A 55 mm dust hose runs along the edge of a robot's upper arm and needs one clamp near the elbow. Use the arm's centre line and shoulder axis as datum, with depth measured inward from the outer face of the arm's end cover. The bracket shares two of that cover's M6 screws, 101 mm off the line at 757 mm and 68 mm off at 751 mm.

The arm's side is 118 mm off the line at most. The clamp stands on an M8 stud 10 mm long, pointing sideways, with the hose 38 mm out from its foot and parallel to the arm. It extends 41 mm either side of the stud in depth. A lug on the moving elbow sweeps past 71 mm deep, and the clamp must clear it. The hose pulls with up to 50 N. Make 200 a year.

The clamp has to sit beside the arm while the screws are on its face, so one fold is enough: a foot on the cover and a 28 mm wide flange turned back along the arm's side. It is laser-cut from 5 mm S355.

The stud's thread lies at a depth of 26 mm. The clamp then reaches 67 mm and passes the elbow's lug by about 4 mm, which is the tightest gap to a moving part. The flange stands 8 mm off the arm, enough for a thin locknut behind the tapped hole; the stud's end stops 3 mm short of the arm.

The weakest section is the foot at the outer screw. There 50 N at 68 mm from the hose's centre, over 89 mm³, gives 38 MPa. The bracket is tumbled and powder coated with the thread masked.

The model, in build123d:

```python
"""Hose bracket. x is measured from the arm's centre line and y from the shoulder axis; z runs inward from the foot's outer face, so the end cover's face lies at z = 5."""

import math
from collections import namedtuple
from build123d import *

Holes = namedtuple("Holes", "name side level spots d depth kind through sunk cone turned tilted", defaults=("drill", False, None, 0, 0, 0))  # sunk: counterbore d, depth; cone: countersink d; turned: about z; tilted: about y
Seat = namedtuple("Seat", "name side level spot size depth fit", defaults=(False,))  # size: d, or width, height, corner radius
Flat = namedtuple("Flat", "name side level spot size over hole root tilted", defaults=(8, 0, 0, 0))  # over: how high the metal is cleared above it; root: radius at the foot of its wall
Groove = namedtuple("Groove", "name side level spot size wide deep")  # in a face; size: its middle line
Panel = namedtuple("Panel", "corners holes windows flanges", defaults=((), (), ()))  # corners: x, y and a radius; holes: x, y, d
Flange = namedtuple("Flange", "start end angle panel radius", defaults=(1,))  # the metal lies to the left of start to end; radius: inside, in thicknesses


def oblong(x0, y0, x1, y1, radius=0):
    return [(x0, y0, radius), (x1, y0, radius), (x1, y1, radius), (x0, y1, radius)]


def leaf(width, length, **more):
    return Panel(oblong(0, 0, width, length), **more)


def sized(spots, d):
    return [(x, y, d) for x, y in spots]


PITCH = {4: 0.7, 5: 0.8, 6: 1, 8: 1.25, 10: 1.5, 12: 1.75, 16: 2}
TAP_DRILL = {4: 3.3, 5: 4.2, 6: 5, 8: 6.8, 10: 8.5, 12: 10.2, 16: 14}
CLEAR = {4: 4.5, 5: 5.5, 6: 6.6, 8: 9, 10: 11, 12: 13.5, 20: 24}
LEAD = 0.5  # lead-in chamfer
CENTRE = (0, 0)
BRACKET_SPOTS = [(-101, 757), (-68, 751)]
BRACKET_T, BRACKET_BEND = 5, 2


def wall(start, end, length, angle=-90, radius=1, **more):
    return Flange(start, end, angle, leaf(math.dist(start, end), length, **more), radius)


BRACKET_EDGE, BRACKET_MID = -116, 755
BRACKET_DROP = 16  # keeps the hose clamp outside the sweep of the elbow's buffer lug
HOSE_BRACKET = Panel([(BRACKET_EDGE, 741), (-58, 741, 4), (-58, 762, 4), (-90, 769), (BRACKET_EDGE, 769)], sized(BRACKET_SPOTS, CLEAR[6]),
                     flanges=[wall((BRACKET_EDGE, 769), (BRACKET_EDGE, 741), BRACKET_DROP + 14, 90, BRACKET_BEND)])
BRACKET_STUD = Holes("hose clamp thread", "-X", BRACKET_EDGE - (1 + BRACKET_BEND) * BRACKET_T, [(BRACKET_MID, (1 + BRACKET_BEND) * BRACKET_T + BRACKET_DROP)], 8, BRACKET_T, "tap", True)


def site(side, level, spot=CENTRE):
    """A place on a face, with its z out of the metal."""
    k = "XYZ".index(side[1])
    origin, normal = list(spot), [0, 0, 0]
    origin.insert(k, level)
    normal[k] = 1 if side[0] == "+" else -1
    return Location(Plane(origin, x_dir=(0, 1, 0) if k == 0 else (1, 0, 0), z_dir=normal))


def mouth_of(holes, spot=None):
    return Rot(0, holes.tilted, holes.turned) * site(holes.side, holes.level, spot or holes.spots[0])


def outline(corners, plane=Plane.XY):
    """A sketch through corners (x, y) or (x, y, radius)."""
    with BuildSketch() as sketch:
        with BuildLine():
            Polyline([c[:2] for c in corners], close=True)
        make_face()
        for x, y, *radius in corners:
            if radius and radius[0]:
                fillet(sketch.vertices().sort_by_distance((x, y, 0))[0], radius[0])
    face = sketch.face()
    return plane * (face if face.normal_at().Z > 0 else -face)


def patch(size):
    """A sketch of a circle, or of an oblong with round corners."""
    with BuildSketch() as sketch:
        RectangleRounded(*size) if isinstance(size, tuple) else Circle(size / 2)
    return sketch.face()


def drill_depth(holes):
    """How deep the drill's full diameter goes."""
    return holes.depth + (0.5 if holes.through else {"drill": 0, "ream": 0.5, "tap": 2 * PITCH.get(holes.d, 0)}[holes.kind])


def hole_profile(holes):
    r, deep = holes.d / 2, drill_depth(holes)
    core = r if holes.through else {"drill": r, "ream": r - 0.1, "tap": TAP_DRILL.get(holes.d, 0) / 2}[holes.kind]
    mouth = [(holes.sunk[0] / 2, 0), (holes.sunk[0] / 2, -holes.sunk[1]), (r, -holes.sunk[1])] if holes.sunk else [(holes.cone / 2, 0), (r, r - holes.cone / 2)] if holes.cone else [(r, 0)]
    step = [(r, -holes.depth), (core, -holes.depth)] if core < r else []
    return [(0, 0), *mouth, *step, (core, -deep), (0, -deep - (0 if holes.through else core / math.tan(math.radians(59))))]


def machine(cuts):
    """Cuts faces, seats and holes into the piece being built."""
    tools = []
    for cut in cuts:
        if isinstance(cut, Holes):
            tools += [spun(hole_profile(cut), mouth_of(cut, spot)) for spot in cut.spots]
        elif isinstance(cut, Groove):
            outer, inner = (patch((cut.size[0] + w, cut.size[1] + w, cut.size[2] + w / 2) if isinstance(cut.size, tuple) else cut.size + w) for w in (cut.wide, -cut.wide))
            tools.append(site(cut.side, cut.level, cut.spot) * Solid.extrude(Face(outer.outer_wire(), [inner.outer_wire()]), (0, 0, -cut.deep)))
        elif isinstance(cut, Flat):
            room = Solid.extrude(patch(cut.size), (0, 0, cut.over))
            tools.append(Rot(0, cut.tilted, 0) * site(cut.side, cut.level, cut.spot) * (room.fillet(cut.root, room.edges().group_by(Axis.Z)[0]) if cut.root else room))
        elif isinstance(cut, Seat) and cut.fit and isinstance(cut.size, tuple):
            wide, long, r = cut.size
            rims = [Pos(0, 0, -deep) * patch((wide + 2 * more, long + 2 * more, r + more)).outer_wire() for deep, more in ((0, LEAD), (LEAD, 0), (cut.depth, 0))]
            tools.append(site(cut.side, cut.level, cut.spot) * Solid.make_loft(rims, ruled=True))
        elif isinstance(cut, Seat) and cut.fit:
            r = cut.size / 2
            tools.append(spun([(0, 0), (r + LEAD, 0), (r, -LEAD), (r, -cut.depth), (0, -cut.depth)], site(cut.side, cut.level, cut.spot)))
        else:
            tools.append(site(cut.side, cut.level, cut.spot) * Solid.extrude(patch(cut.size), (0, 0, -cut.depth)))
    if tools:
        add(tools, mode=Mode.SUBTRACT)


def spun(corners, place=Location()):
    """A round body through corners (r, z, radius) about the z of a place."""
    return place * Solid.revolve(outline(corners, Plane.XZ), 360, Axis.Z)


def panel_sketch(panel):
    openings = [Pos(x, y) * patch(d) for x, y, d in panel.holes] + [outline(window) for window in panel.windows]
    return Face(outline(panel.corners).outer_wire(), [opening.outer_wire() for opening in openings])


def flange_root(flange):
    """Where a bend begins: x along the bend, y out of the panel."""
    (x0, y0), (x1, y1) = flange.start, flange.end
    return Pos(x1, y1) * Rot(0, 0, math.degrees(math.atan2(y0 - y1, x0 - x1)))


def bend_centre(flange, thickness):
    return Pos(0, 0, thickness * (1 + flange.radius if flange.angle > 0 else -flange.radius))


def folded(flange, thickness):
    """Where a flange's own panel lies."""
    centre = bend_centre(flange, thickness)
    return flange_root(flange) * centre * Rot(flange.angle, 0, 0) * centre.inverse()


def fold(panel, thickness, place=Location()):
    """Adds a panel and its flanges."""
    extrude(place * panel_sketch(panel), thickness, dir=Plane(place).z_dir)
    for flange in panel.flanges:
        root = place * flange_root(flange)
        hinge = Plane(root * bend_centre(flange, thickness))
        edge = root * outline(oblong(0, 0, math.dist(flange.start, flange.end), thickness), Plane.XZ)
        revolve(edge, Axis(hinge.origin, hinge.x_dir * flange.angle), abs(flange.angle))
        fold(flange.panel, thickness, place * folded(flange, thickness))


panel = HOSE_BRACKET
thickness = BRACKET_T
cuts = [BRACKET_STUD]

with BuildPart() as part:
    fold(panel, thickness)
    machine(cuts)

result = part.part
```
